- Stacked into a 20 mm long pack, it forms the iron core of a small servo motor's rotor.
- Shaft seat: 10.02 mm diameter, pressed.
- Six magnets are glued round the outside: inner radius 7.4 mm, 48 degrees wide, 20 long, with radial side faces, spaced 60 degrees apart.
- A band of resin-soaked glass tape, wound round the magnets, keeps them from flying outward.
- The magnets must sit at the right angles and must not creep round if the glue weakens.
- Peak torque 0.68 N·m, either way; 8000 rpm.
- 480,000 a year, for 12,000 packs.

A solid core would need its magnet seats milled; a stamped sheet gets them free with every stroke. The flux in the core hardly changes as it turns with the magnets, so the plainer grade M400-50A in 0.5 mm is good enough. Bonding varnish turns forty sheets into one pack.

The 10 mm bore is 0.02 tight on the shaft. The outside is 14.7 mm, which leaves 0.05 mm for glue under the magnets and a steel ring 2.35 mm wide.

Six ribs, 1.4 mm wide and 0.7 high, stand between the magnets. The gaps there are 1.55 mm, so a rib has about 0.07 mm of glue on each side. At peak torque each magnet pushes with 0.68 / 0.0077 / 6 = 15 N, about 2 MPa on the flat part of the rib's flank, so the ribs can drive the magnets alone. They also serve to line up the sheets.

CAD program (CadQuery, mm):

```python
"""Rotor sheet."""

import cadquery as cq

POLES = 6
ROTOR_SHEET_T = 0.5
CORE_D, CORE_SEAT_D = 14.7, 10
RIB_W, RIB_H = 1.4, 0.7  # between the magnets


def make_rotor_sheet():
    rib = (
        cq.Workplane("XY")
        .rect(2 * RIB_H, RIB_W)
        .extrude(ROTOR_SHEET_T)
        .edges("|Z")
        .fillet(0.3)
    )
    ribs = (
        cq.Workplane("XY")
        .polarArray(CORE_D / 2, 180 / POLES, 360, POLES)
        .eachpoint(lambda loc: rib.val().moved(loc))
    )
    return (
        cq.Workplane("XY")
        .circle(CORE_D / 2)
        .circle(CORE_SEAT_D / 2)
        .extrude(ROTOR_SHEET_T)
        .union(ribs)
    )


result = make_rotor_sheet()
```
